- One of two lengthwise members under the deck of a 170 kg welding cart. It carries the deck on the castors.
- Datum: front face of the rear cross member, which the rail butts against. Distances run forward from there.
- Three cross members, 30 mm wide, butt against its inner side, centred at 360, 745 and 858 mm.
- Castor pads sit under it, centred at 98 and 742 mm. Their tops lie 50 mm below the deck's underside.
- The cart's skirt rounds the front corner with an inside radius of 147 mm, centred at 798 mm and 100 mm inboard of the rail's centre line. The rail stays inside it.
- A ribbed plastic plug for 50 x 30 x 3 mm tube closes the front end after coating. Its head stands 4 mm ahead of the rail.
- Worst load: a robot arm stretched out ahead of the front castor bends the rail with 170 N m, if one rail takes it all.
- Workshop floor, damp and dust. 600 a year.

The rail has to fill the 50 mm between deck and castor pads and give flat sides for three butt joints. Rectangular tube does both straight from the saw. I take 50 x 30 x 3 mm in S235, standing on edge, which welds to the deck and cross members without preparation.

The section modulus is about 5.4 cm³, so 170 N m gives some 32 MPa. Strength is no issue, and the spare section keeps the deck stiff under the arm.

The length is 873 mm. That brings the front end flush with the outer face of the foremost cross member (858 + 15) and leaves almost 10 mm to the curve of the skirt, or 7 mm from the head of the plug. Both ends are square cuts, with no holes: the castor bolts go into the pads. Powder coat follows after the frame is welded.

The part in CadQuery (millimetres):

```python
"""Long rail, drawn along z from its front end (z = 0) to the rear cross member, the brief's datum (z = 873). x runs down its 50 mm height."""

import cadquery as cq

CAB_BACK = 840
RAIL_W = 30
RAIL_H = 50
RAIL_WALL = 3
RAIL_FRONT = -63
LONG_RAIL = CAB_BACK - RAIL_W - RAIL_FRONT
w = RAIL_H
h = RAIL_W
wall = RAIL_WALL
length = LONG_RAIL

bore = (
    cq.Workplane("XY")
    .rect(w - 2 * wall, h - 2 * wall)
    .extrude(length)
    .edges("|Z")
    .fillet(1)
)

tube = (
    cq.Workplane("XY")
    .rect(w, h)
    .extrude(length)
    .edges("|Z")
    .fillet(wall + 1)
    .cut(bore)
)

result = tube
```
